Please design the cover that keeps a servo rotor's magnets in place should their adhesive let go, and keeps chips of magnet out of the air gap.

The magnets form a cylinder 48.1 mm across and 80 mm long, in four rows of eight. Each weighs 5.2 g, is 19.1 mm long and lies at a mean radius of 22.8 mm. At each end sits a ring of the same diameter, 3 mm wide, with a 0.4 mm chamfer on its outer edge; the cover may be bonded to both. The stator's bore is 50 mm, and at least 0.4 mm of air must remain all round. The motor's field passes through the cover, so it must neither divert the field nor heat up much in it. Top speed is 4000 rpm. Quantity: 3000 a year.

There is 0.95 mm between magnets and stator, and 0.4 mm of that must stay air. That calls for a very thin, strong, non-magnetic tube, so I use 0.3 mm stainless 304.

It is strong enough with all adhesive gone. A magnet pulls with 0.0052 × 419² × 0.0228 = 21 N at 4000 rpm. A row of eight then stresses the sleeve by 166 / (2π × 0.3 × 19.1), about 5 MPa. Thin metal also keeps eddy-current heating down.

A drawn or turned tube this thin and 85 mm long is awkward, so the sleeve is cut flat from foil, rolled and welded along one seam. Its bore of 48.35 mm leaves 0.125 mm all round for adhesive. The outside is 48.95 mm, which leaves 0.52 mm of air. The length of 85.2 mm covers both end rings up to their chamfers, so the ends are bonded to solid metal.

CAD program (OpenSCAD, mm):

```openscad
// Magnet sleeve.

$fn = 192;

LEAD_IN = 0.4;
GLUE = 0.05;
SHEET = 0.5;
TOOTHED = 160;
ACTIVE_L = TOOTHED * SHEET;
MAGNET_T = 2.5;
CORE_D = 43;
ROTOR_D = CORE_D + 2 * (GLUE + MAGNET_T);
SLEEVE_T = 0.3;
SLEEVE_PLAY = 0.25;
BALANCE_T = 3;
SLEEVE_R = (ROTOR_D + SLEEVE_PLAY) / 2;
SLEEVE_L = ACTIVE_L + 2 * (BALANCE_T - LEAD_IN);

eps = 0.01;

module sleeve() {
    difference() {
        cylinder(r = SLEEVE_R + SLEEVE_T, h = SLEEVE_L, center = true);
        cylinder(r = SLEEVE_R, h = SLEEVE_L + 2 * eps, center = true);
    }
}

sleeve();
```
